The visible front of a lab instrument's drawer covers a base mouth 336 mm wide that runs from 20 to 89 mm above the bench, in a steel face 356 mm wide that runs from 10 to 97 mm. It is fixed to the steel front wall of a lamp box, 1.21 mm thick and 326 mm wide, which spans heights of 24 to 63 mm. The side covers of the instrument end 19.5 mm ahead of that wall. A foam seal sticks to the rear face round the mouth. A bar handle with two M4 threaded ends, 96 mm apart, is pulled with up to 30 N. A mains-rated indicator with an M8 x 0.75 thread, 12 mm long, and a 4 mm nut, 13 mm across flats, shows that UV is on; its leads enter the box 128 mm left of the middle, 37 mm above the bench. No screws may show. Gloved hands touch it daily, and 300 a year are needed.

A plain thick panel suits 300 a year without a mould, so it is cut from ABS plate and painted. At 19 mm thick it ends half a millimetre behind the side covers. It is 356 x 85.5 mm, which covers the mouth and stays 1.5 mm below the top of the steel face round it. The front edge is rounded 3 mm for the hands.

Every screw comes from inside the lamp box. Two 4.5 mm holes, 96 mm apart, let long M4 screws pass through wall and panel into the handle. The 30 N pull therefore goes through the screws into the steel wall and doesn't load a thread in ABS. Two blind pilots, 2.8 mm wide and 11 mm deep, 150 mm either side of the middle, take tapping screws that hold the ends.

The indicator's thread is too short for 19 mm. A 20 mm pocket, 15 mm deep from behind, leaves a 4 mm web with an 8.2 mm hole, and gives the nut room to turn.

CAD program (build123d, mm):

```python
"""Drawer front. The origin is the middle of its rear face, 52.75 mm above the bench; x runs right, y up and z forward, as seen from the front."""

from build123d import *

M4_CLEAR = 4.5
PILOT = 2.8
SIDES = (-1, 1)
HALF = 178  # width
FASCIA, FASCIA_EDGE, FASCIA_PILOT = (2 * HALF, 85.5, 19), 3, 11
HANDLE_PITCH = 96
FASCIA_SCREWS = [(s * 150, 0) for s in SIDES]
LAMP_AT = (-128, -16)
BEZEL_HOLE = 8.2
BEZEL_POCKET = (20, 15)


def holes(places, d, depth=12):
    with Locations(places):
        Hole(d / 2, depth)


with BuildPart() as front:
    with BuildSketch():
        RectangleRounded(*FASCIA[:2], FASCIA_EDGE + 0.5)
    extrude(amount=FASCIA[2])
    fillet(front.edges().group_by(Axis.Z)[-1], FASCIA_EDGE)
    holes([Pos(s * HANDLE_PITCH / 2, 0) for s in SIDES], M4_CLEAR, FASCIA[2])
    holes([Pos(LAMP_AT)], BEZEL_HOLE, FASCIA[2])
    holes([Pos(LAMP_AT)], *BEZEL_POCKET)
    holes([Pos(point) for point in FASCIA_SCREWS], PILOT, FASCIA_PILOT)

result = front.part
```
